The sloping top of a robot's electronics cabinet has a service opening. Design the cover for it.

The opening is 308 mm wide and 258 mm high, with 50 mm radii at its lower corners and 12 mm at the upper ones. A ledge behind it, 1.5 mm below the outer surface, reaches 4 mm inside the edge all round. Further in lies a soft foam seal, from 6 to 28 mm inside the edge, on a steel frame. Frame and seal will be drilled to your pattern.

The cover should lie flush. Passers-by must not be able to open it, and nothing may stand proud outside; staff reach its back through the cabinet's door. It has to press the seal evenly. Coating adds to every edge. Indoors, dripping water. We need 100 a year.

Flush and with nothing to undo from outside: that means a plain sheet, held from behind. I use 1.5 mm DC01, laser-cut and powder coated; this thickness brings it level with the surface when it rests on the ledge.

It measures 306.5 x 256.5 mm, so a seam of 0.75 mm runs all round, with the corner radii reduced to match. That is enough for the coating on both edges and for some misplacement, and the ledge hides the gap.

Six 4 mm holes take press-in studs, whose ends lie flush with the outer face. Nuts go on from inside the cabinet. The studs stand 21 mm inside the opening's edge, within the seal's width, so they pull directly on the foam. Two are at the top, two at the bottom, 160 mm apart, and one is at the middle of each side. No two neighbours stand further apart than that.

The part in FreeCAD (millimetres):

```python
"""Lid. z = 0 is its outer face; y runs up the slope, from 14 mm below the opening's lower edge, and x = 0 is the middle."""

import FreeCAD as App
import Part
from FreeCAD import Vector

Z = Vector(0, 0, 1)
SIDES = (-1, 1)

SKIN = 1.5
SEAM = 0.75
DOOR_R = 12
MAGNET_Y = 80
LID_Y, LID_LOW, LID_HIGH, LID_R = 154, 14, 272, 50
STUD_INSET = 21
LID_STUDS = [Vector(s * x, y, 0) for s in SIDES for x, y in ((MAGNET_Y, LID_LOW + STUD_INSET), (LID_Y - STUD_INSET, (LID_LOW + LID_HIGH) / 2), (MAGNET_Y, LID_HIGH - STUD_INSET))]


def upright_edges(shape, y):
    """The edges along z that stand at y."""
    return [e for e in shape.Edges if e.BoundBox.ZLength > SKIN / 2 and abs(e.CenterOfMass.y - y) < 1e-3]


y, low, high = LID_Y - SEAM, LID_LOW + SEAM, LID_HIGH - SEAM
part = Part.makeBox(2 * y, high - low, SKIN, Vector(-y, low, -SKIN))
part = part.makeFillet(LID_R - SEAM, upright_edges(part, low))
part = part.makeFillet(DOOR_R - SEAM, upright_edges(part, high))
part = part.cut([Part.makeCylinder(4 / 2, SKIN, spot, -Z) for spot in LID_STUDS])

result = part
Part.show(result)
```
